Beside each motor of a twin-engined drone, a rib ties the motor's mount and the wing joiners to the spar. Datum: the wing root's leading edge; y aft, z above the chord line.

- Wing section here: starts at y 7.9, chord 287 mm, 12.5% thick, 3% camber; skins 0.7 mm.
- Sleeves pass through: 22 mm at y 70, z 6.5, pressing with 90 N upright; 12 mm at y 170, z 8.
- Spar at y 94: web 3 mm thick, from z -7.9 to 24.1, with caps 8 mm wide above and below.
- Rear web: 2 mm thick, front face y 217, slotted from z 2.9 to 9.1.
- Stringers, 3 x 6 mm on edge under both skins: y 48, 126, 157, 189.
- Motor mount: bonded flat to one face; 10 N thrust.
- Wing leads pass between y 114 and 143, near z 8.
- 240 a year; damp, -15 to +35 °C.

A flat plate meets every neighbour here, and one face must be flat for the motor mount's bond. It is laser-cut from 3 mm plywood and varnished.

The main sleeve bears with 90 / (22 x 3) = 1.4 MPa. Its 22.2 mm hole leaves between 5 and 6 mm of wood above and below, so no lightening holes are added.

The spar web is half-lapped: the rib is slotted from below up to z 8.1, mid-depth, so rib and web each keep half their height. Notches above and below clear the caps. A tab from z 3 to 9 enters the rear web and sets the rib's height. Eight notches hold the stringers. The leads have a 42 x 11 mm window with 5 mm corners, which stays more than 4 mm clear of the notches.

The model, in build123d:

```python
"""Inner nacelle rib."""

import math
from build123d import *

SKIN = 0.7
EDGE = 0.8  # half the thickness of a trailing edge
GLUE = 0.1
SLOT_PLAY = 0.2
PLY, THIN_PLY = 3, 2
ROOT, TIP, CHORD, SWEEP = 105, 1131, 295, 58
THICK, CAMBER = 0.125, 0.03  # no washout, so that the skins part on a plane
MAIN_JOINER, REAR_JOINER = (70, 6.5, 20, 16, 750), (170, 8, 10, 8, 400)  # (y, z, outside, bore, length)
SLEEVE_WALL = 1
SPAR_AT, CAP_W, CAP_T, CAP_X = 0.3, 8, 1.2, (139, 1120)
REAR_WEB_Y, RIB_TAB = 218, (3, 9)
RIBS = {"Inner nacelle rib": (243, PLY), "Outer nacelle rib": (277, PLY), "Joiner rib": (377, PLY), "Inner servo rib": (547, THIN_PLY),
        "Outer servo rib": (597, THIN_PLY), "Probe rib": (660, THIN_PLY), "Aileron rib": (857, THIN_PLY), "Tip rib": (1118, THIN_PLY)}
RIB_HOLES, RIB_HOLE_D, LEAD_WINDOW = (0.085, 0.235, 0.355, 0.465, 0.575), 12, (107, 149, 2.5, 13.5)  # shares of the chord
STRINGER = (3, 6)
STRINGERS = {"Stringer": (CAP_X, (0.41, 0.52, 0.63)), "Inner nose stringer": ((139, 548), (0.14,)), "Outer nose stringer": ((658, 1120), (0.18,))}  # (span, shares of the chord)
CONDUIT = (140, 8)
CONDUIT_X = (274, 549)
CONDUIT_D = 10
LEAD_DOWEL, LEAD_DOWEL_X, LEAD_DOWEL_AT = 6, (276, 1121), (3.8, 0.3)  # backs the skins' seam; its centre is so far behind and above the nose
MOTOR_X = 260
NOTCH_W = 32
NIPPLE_Y = (62, 70)
SENSOR_AT = (640, sum(NIPPLE_Y) / 2, -3)
ADD = Mode.ADD
CUT = Mode.SUBTRACT


def window(u0, u1, v0, v1, radius=0, mode=CUT):
    """A rectangle between these edges, in the sketch that is being drawn."""
    with Locations(((u0 + u1) / 2, (v0 + v1) / 2)):
        if radius:
            RectangleRounded(u1 - u0, v1 - v0, radius, mode=mode)
        else:
            Rectangle(u1 - u0, v1 - v0, mode=mode)


def holes(places, d):
    with Locations(*places):
        Circle(d / 2, mode=CUT)


def plate(sketch, thickness):
    """A flat piece, centred on its sketch."""
    with BuildPart() as flat:
        extrude(sketch, amount=thickness / 2, both=True)
    return flat.part


def curve(points):
    return Edge.make_spline(points, parameters=list(range(len(points))))


def loop(*runs):
    """A closed wire: a curve through each run of points, and straight lines between the runs."""
    edges = []
    for run, following in zip(runs, runs[1:] + runs[:1]):
        if len(run) > 1:
            edges.append(curve(run))
        if (Vector(run[-1]) - Vector(following[0])).length > 1e-6:
            edges.append(Edge.make_line(run[-1], following[0]))
    return Wire(edges)


def steps(first, last, count):
    return [first + (last - first) * k / count for k in range(count + 1)]


def foil(u, lead, chord, side, thick=THICK, camber=CAMBER):
    """(y, z) on the upper (1) or lower (-1) face of a four-digit section, at the share u of its chord."""
    half = 5 * thick * (0.2969 * math.sqrt(u) - 0.126 * u - 0.3516 * u ** 2 + 0.2843 * u ** 3 - 0.1036 * u ** 4)
    line = camber * ((0.8 * u - u * u) / 0.16 if u < 0.4 else (0.2 + 0.8 * u - u * u) / 0.36)
    return Vector(lead + u * chord, chord * (line + side * half) + side * EDGE * u)


def foil_run(x, lead, chord, side, inset=0.0, share=(0, 1), **shape):
    """Points along one face at span x, from nose to tail."""
    run = []
    for root in steps(math.sqrt(share[0]), math.sqrt(share[1]), 14):
        here = foil(root ** 2, lead, chord, side, **shape)
        along = (foil((root + 1e-6) ** 2, lead, chord, side, **shape) - here).normalized()
        run.append(Vector(x, here.X + side * along.Y * inset, here.Y - side * along.X * inset))
    return run


def planform(x):
    """The wing's leading edge and chord."""
    lead = SWEEP * (x - ROOT) / (TIP - ROOT)
    return lead, CHORD - lead


def wing_z(x, y, side):
    lead, chord = planform(x)
    return foil((y - lead) / chord, lead, chord, side).Y


def spar_y(x):
    lead, chord = planform(x)
    return lead + SPAR_AT * chord


def spar_z(x, side):
    """The edge of the spar's web, under its cap."""
    return wing_z(x, spar_y(x), side) - side * (SKIN + 0.25 + CAP_T + GLUE / 2)


def rib_outline(x, lead, chord):
    upper, lower = ([Vector(p.Y, p.Z) for p in foil_run(x, lead, chord, side, SKIN + GLUE, (0, 0.9))] for side in (1, -1))
    upper[0] = lower[0] = Vector(lead + SKIN + GLUE, 0)
    return Face(loop(lower, upper[::-1]))


def stringer_seat(x, share, side):
    """Where a stringer meets the upper (1) or lower (-1) skin at span x: the middle of its outer face, and the way into the wing."""
    skin, seat = (foil_run(x, *planform(x), side, inset, (share, 1))[0] for inset in (0, SKIN + GLUE))
    return seat, (seat - skin).normalized()


def stringer_notches(x, play):
    for (x0, x1), shares in STRINGERS.values():
        for seat, inward in [stringer_seat(x, share, side) for share in shares for side in (1, -1) if x0 < x < x1]:
            with Locations(Pos(seat.Y, seat.Z) * Rot(0, 0, math.degrees(math.atan2(inward.Z, inward.Y)))):
                Rectangle(2 * STRINGER[1] + play, STRINGER[0] + 2 * play, mode=CUT)


def dowel_centre(x):
    return Vector(x, planform(x)[0] + LEAD_DOWEL_AT[0], LEAD_DOWEL_AT[1])


def sleeve_end(joiner_length):
    """A wing's sleeve ends just beyond the first rib past its joiner."""
    return min(x + thickness for x, thickness in RIBS.values() if x > joiner_length / 2)


def spar_lap(x):
    return (spar_z(x, 1) + spar_z(x, -1)) / 2


name = "Inner nacelle rib"

x, thickness = RIBS[name]
lead, chord = planform(x + thickness / 2)
spar, end = spar_y(x), REAR_WEB_Y - THIN_PLY / 2
ways = [(y, z, d + 2 * SLEEVE_WALL) for y, z, d, _, length in (MAIN_JOINER, REAR_JOINER) if x < sleeve_end(length)]
if CONDUIT_X[0] < x < SENSOR_AT[0]:
    ways.append((*CONDUIT, CONDUIT_D))
with BuildSketch(Plane.YZ) as outline:
    add(rib_outline(x, lead, chord))
    window(end, CHORD, -30, 40)
    window(end - 1, end + THIN_PLY, *RIB_TAB, mode=ADD)
    window(spar - CAP_W / 2 - 0.2, spar + CAP_W / 2 + 0.2, spar_z(x, 1), 40)
    window(spar - CAP_W / 2 - 0.2, spar + CAP_W / 2 + 0.2, -30, spar_z(x, -1))
    window(spar - PLY / 2 - 0.15, spar + PLY / 2 + 0.15, -30, spar_lap(x))
    if x > LEAD_DOWEL_X[0]:
        _, y, z = dowel_centre(x)
        window(-10, y, -30, 40)
        holes([(y, z)], LEAD_DOWEL + SLOT_PLAY)
    stringer_notches(x, SLOT_PLAY)
    for y, z, d in ways:
        holes([(y, z)], d + SLOT_PLAY)
    if x < MOTOR_X:
        window(*LEAD_WINDOW, 5)
    for y in [lead + share * chord for share in RIB_HOLES if x > MOTOR_X + NOTCH_W]:
        upper, lower = wing_z(x, y, 1), wing_z(x, y, -1)
        if upper - lower > RIB_HOLE_D + 11 and all(abs(y - other) > (d + RIB_HOLE_D) / 2 + 5 for other, _, d in ways):
            holes([(y, (upper + lower) / 2)], RIB_HOLE_D)

result = plate(outline.sketch, thickness)
```
